This piece is the closed back of a U-shaped magnet track, 1200 mm long, and keeps the two 8 mm steel yokes of a linear motor apart. Measured from the track's outer back face, 5 mm thick magnets on both yokes begin at 19 mm and are centred at 50.5 mm; they leave a 10 mm gap for a coil blade 8.6 mm thick, whose edge runs at 16 mm, and they pull the yokes together with an estimated 0.1 N/mm² x 12 x 63 x 94 mm = 7.1 kN. The same track is used on the right and, turned end for end, on the left of the stage, always with an earth wire at its rear end, which makes 24 a year.

The thickness sets the motor's gap: 5 + 10 + 5 = 20 mm, ground parallel, because the blade has only 0.7 mm on each side. The width is 14 mm, which leaves 2 mm to the blade's edge.

The magnets pull 36.5 mm beyond the spine's front edge, so the yokes pivot on that edge and prise at the screws, which stand 7 mm behind it. Sixteen M4 screws close the track, and each sees 7.1 kN x 36.5 / 7 / 16 = 2.3 kN. They use every third of 46 clearance holes, 4.5 mm wide and 26 mm apart. Screws that mount the track use some of the others, and the rest stay empty.

An M4 thread near each end, midway between two holes, takes the earth wire on either side of the stage. Mild steel is milled, ground and nickel plated, and the plating conducts to both yokes.

The model, in CadQuery:

```python
"""Y track spine."""

import math
import cadquery as cq

SPINE_W, SPINE_T = 14, 20
TRACK_PITCH = 26
Y_TRACK_L = 1200
Y_TRACK_HOLES = 46
METRIC = {4: (0.7, 4.5, 7, 8, 3)}
POINT = 0.5 / math.tan(math.radians(59))


def core(d):
    """The tapping drill."""
    return math.ceil(round(10 * (d - METRIC[d][0]), 3)) / 10


def run_on(d, depth):
    return depth + math.ceil(2 * METRIC[d][0])


def tap(d, depth):
    """A blind thread, with the core drill run on past it."""
    drill, drilled = core(d), run_on(d, depth)
    return (
        cq.Workplane("XY")
        .polyline([
            (0, 0),
            (d / 2, 0),
            (d / 2, depth),
            (drill / 2, depth),
            (drill / 2, drilled),
            (0, drilled + POINT * drill),
        ])
        .close()
        .revolve(360, (0, 0, 0), (0, 1, 0))
    )


SPINE_BOND_X = (Y_TRACK_HOLES - 2) * TRACK_PITCH / 2  # in a Y track's back, which serves either side

result = (
    cq.Workplane("XY")
    .box(Y_TRACK_L, SPINE_W, SPINE_T, centered=(True, False, False))
    .faces(">Z")
    .workplane(origin=(0, SPINE_W / 2, SPINE_T))
    .rarray(TRACK_PITCH, 1, Y_TRACK_HOLES, 1)
    .hole(METRIC[4][1])
)

for x in (-SPINE_BOND_X, SPINE_BOND_X):
    result = result.cut(tap(4, 8).translate((x, 0, SPINE_T / 2)))
```
